- Hangs a hose pump and its motor on the side of a drone's spray tank.
- Datum: the pump's axis at the plane where the pump housing's top meets this part; x outboard, y rearward, z up.
- Tank: two M5 threads facing outboard, ending at x = −46, y = ±28, z = 30. The tank's wall is at x = −48, and walls also stand at y = −61 and 48.
- Motor, above: 44 mm diameter, 76 high, with a 22 mm spigot 2 high and four M4 threads on a 35 mm circle at 45°.
- Pump housing, below: 83.4 mm across, with 4.5 mm screw holes at (±34, 34) and (0, −48). Its screws enter from below.
- Loads: under 1 kg of pump at 4 g, at full power with the tank empty; motor torque 2 N m, 4 at peak.
- Leaks, rinsing and crop chemicals.
- 500 a year.

Motor above, housing below and a wall beside them call for an angle. One piece of 3.04 mm 5052-H32, laser-cut and bent once, does it. The alloy bends at a radius equal to its thickness without cracking, and it is anodised against the chemicals.

Motor and housing bolt to the same plate, so the pump's torque closes within it and the tank carries mainly weight. A 22.2 mm hole centres the motor's spigot, with four 4.5 mm holes round it.

The flange is 84 mm wide and rises 40 mm. Its two 5.5 mm holes are 24 mm above the end of the bend, so they keep their shape. It stands 21 mm from the motor.

The sheet is too thin for good M4 threads, so three 5.4 mm holes take clinch nuts, and the housing comes off from below with no nut to hold. The hole at (−34, 34) ends only 3.2 mm from the bend, about one thickness of the sheet; cut to size in the flat, it would be pulled oval and its nut could work loose. This one is therefore laser-cut at 4 mm and drilled to 5.4 mm after bending, before the nuts are pressed in. The model shows the finished hole, so the flat pattern for the laser must be given the 4 mm one. The plate is cut back to y = −42 at the front, except for a narrow tongue that reaches the third screw.

CAD program (FreeCAD, mm):

```python
"""Left pump bracket."""

import math
import FreeCAD as App
import Part
from FreeCAD import Vector

RECESS_X = 102
INSERT_FLANGE = 2
PUMP_AT = (150, 103, 333)
PUMP_BRACKET_T = 3.04
PUMP_PCD = 35
PUMP_HANGER, PUMP_EARS = (28, 30), [(-34, 34), (34, 34), (0, -48)]
CLEAR = {3: 3.4, 4: 4.5, 5: 5.5, 6: 6.6, 8: 9, 10: 10.5, 16: 16.5}
CLINCH = {4: (5.4, 7.9), 5: (6.4, 8.7)}  # self-clinching nuts: shank and body


def polar(r, angle):
    return r * math.cos(math.radians(angle)), r * math.sin(math.radians(angle))


def outline(*corners):
    """A face through corners (x, y) or (x, y, radius)."""
    spots, ends = [Vector(c[0], c[1], 0) for c in corners], []
    for k, spot in enumerate(spots):
        r = corners[k][2] if len(corners[k]) > 2 else 0
        if not r:
            ends.append([spot])
            continue
        back = (spots[k - 1] - spot).normalize()
        on = (spots[(k + 1) % len(spots)] - spot).normalize()
        half = back.getAngle(on) / 2
        middle = (back + on).normalize()
        ends.append([spot + back * (r / math.tan(half)), spot + middle * (r / math.sin(half) - r), spot + on * (r / math.tan(half))])
    edges = []
    for before, here in zip(ends[-1:] + ends, ends):
        if (here[0] - before[-1]).Length > 1e-6:
            edges.append(Part.LineSegment(before[-1], here[0]).toShape())
        if len(here) == 3:
            edges.append(Part.Arc(*here).toShape())
    return Part.Face(Part.Wire(edges))


def drill(shape, d, spots, depth, way=Vector(0, 0, 1)):
    return shape.cut([Part.makeCylinder(d / 2, depth, Vector(*spot), way) for spot in spots])


def flange(x, t, r, length, y0, y1):
    """A bend and its flange: the sheet comes along -x with its underside on z = 0, and turns up at x."""
    centre = Vector(x, y0, r + t)
    slant = Vector(-1, 0, -1).normalize()
    out, down, up = Vector(-1, 0, 0), Vector(0, 0, -1), Vector(0, 0, length)
    a, b = centre + down * (r + t), centre + out * (r + t)
    c, d = centre + out * r, centre + down * r
    section = Part.Wire([
        Part.Arc(a, centre + slant * (r + t), b).toShape(),
        Part.LineSegment(b, b + up).toShape(),
        Part.LineSegment(b + up, c + up).toShape(),
        Part.LineSegment(c + up, c).toShape(),
        Part.Arc(c, centre + slant * r, d).toShape(),
        Part.LineSegment(d, a).toShape(),
    ])
    return Part.Face(section).extrude(Vector(0, y1 - y0, 0))


PUMP_MOTOR_SCREWS = [polar(PUMP_PCD / 2, 45 + 90 * k) for k in range(4)]
HANGER_X, HANGER_L = RECESS_X + INSERT_FLANGE - PUMP_AT[0], 34
HANGER_ROOT = HANGER_X + 2 * PUMP_BRACKET_T


def bracket_plate():
    return outline((HANGER_ROOT, -42), (-12, -42, 4), (-8, -56, 4), (8, -56, 4), (12, -42, 4), (42, -42, 6), (42, 42, 6), (HANGER_ROOT, 42))


bracket = bracket_plate().extrude(Vector(0, 0, PUMP_BRACKET_T))
bracket = bracket.fuse(flange(HANGER_ROOT, PUMP_BRACKET_T, PUMP_BRACKET_T, HANGER_L, -42, 42)).removeSplitter()
bracket = drill(bracket, 22.2, [(0, 0, 0)], PUMP_BRACKET_T)
bracket = drill(bracket, CLEAR[4], [(x, y, 0) for x, y in PUMP_MOTOR_SCREWS], PUMP_BRACKET_T)
bracket = drill(bracket, CLINCH[4][0], [(x, y, 0) for x, y in PUMP_EARS], PUMP_BRACKET_T)  # finished size; the one beside the bend is laser-cut at 4 and drilled out after bending
bracket = drill(bracket, CLEAR[5], [(HANGER_X, way * PUMP_HANGER[0], PUMP_HANGER[1]) for way in (-1, 1)], PUMP_BRACKET_T, Vector(1, 0, 0))

result = bracket
Part.show(result)
```
